We need the cross member behind the front casters of a one-person electric vehicle. It joins two side rails whose inner faces are 438 mm apart. The rails are 30 mm high, and all top faces must be level.

Take the middle of the bar's top face as datum. A 3 mm floor plate lies on top and is held by 4 mm blind rivets at 45 and 130 mm to each side. Their tails need about 6 mm below the bar's upper surface. From 194 mm outwards, the 6.35 mm flange of each caster's mounting channel meets the bar from below, on its centre line.

A rider may put a whole foot, 1,000 N, on the floor right above the middle. Use is dry, on smooth paths. 20 a year.

A foot at mid-span is the worst case. With the ends taken as hinged it gives 1,000 × 438 / 4 = 110 N m.

I take S235 square tube, 30 × 30 × 2, which matches the rails' height, so top and bottom come level without packing. Its section modulus is about 1,870 mm³ with the rounded corners, so the stress is about 60 MPa against 235. A solid bar would only add weight.

The tube is sawn square to 438 mm and welded between the rails. The flat underside gives the caster channels' flanges a face to be welded to.

Four 4.1 mm holes at ±45 and ±130 mm go through the top wall only. The rivets set inside the hollow, and the lower wall, which is in tension under the foot, stays whole.

CAD program (CadQuery, mm):

```python
"""Caster bar, along x with z up. The origin lies on the tube's axis at mid-length, 15 mm below the middle of the top face."""

import cadquery as cq

RIVET_HOLE = 4.1
TUBE, TUBE_WALL, TUBE_R = 30, 2, 3
RAIL_X = 234
RAIL_IN = RAIL_X - TUBE / 2
RIVET_X = (-130, -45, 45, 130)

bore = (
    cq.Workplane("XY")
    .box(2 * RAIL_IN, TUBE - 2 * TUBE_WALL, TUBE - 2 * TUBE_WALL)
    .edges("|X")
    .fillet(TUBE_R - TUBE_WALL)
)
holes = (
    cq.Workplane("XY")
    .pushPoints([(x, 0) for x in RIVET_X])
    .circle(RIVET_HOLE / 2)
    .extrude(TUBE)
)
tube = (
    cq.Workplane("XY")
    .box(2 * RAIL_IN, TUBE, TUBE)
    .edges("|X")
    .fillet(TUBE_R)
    .cut(bore)
    .cut(holes)
)

result = tube
```
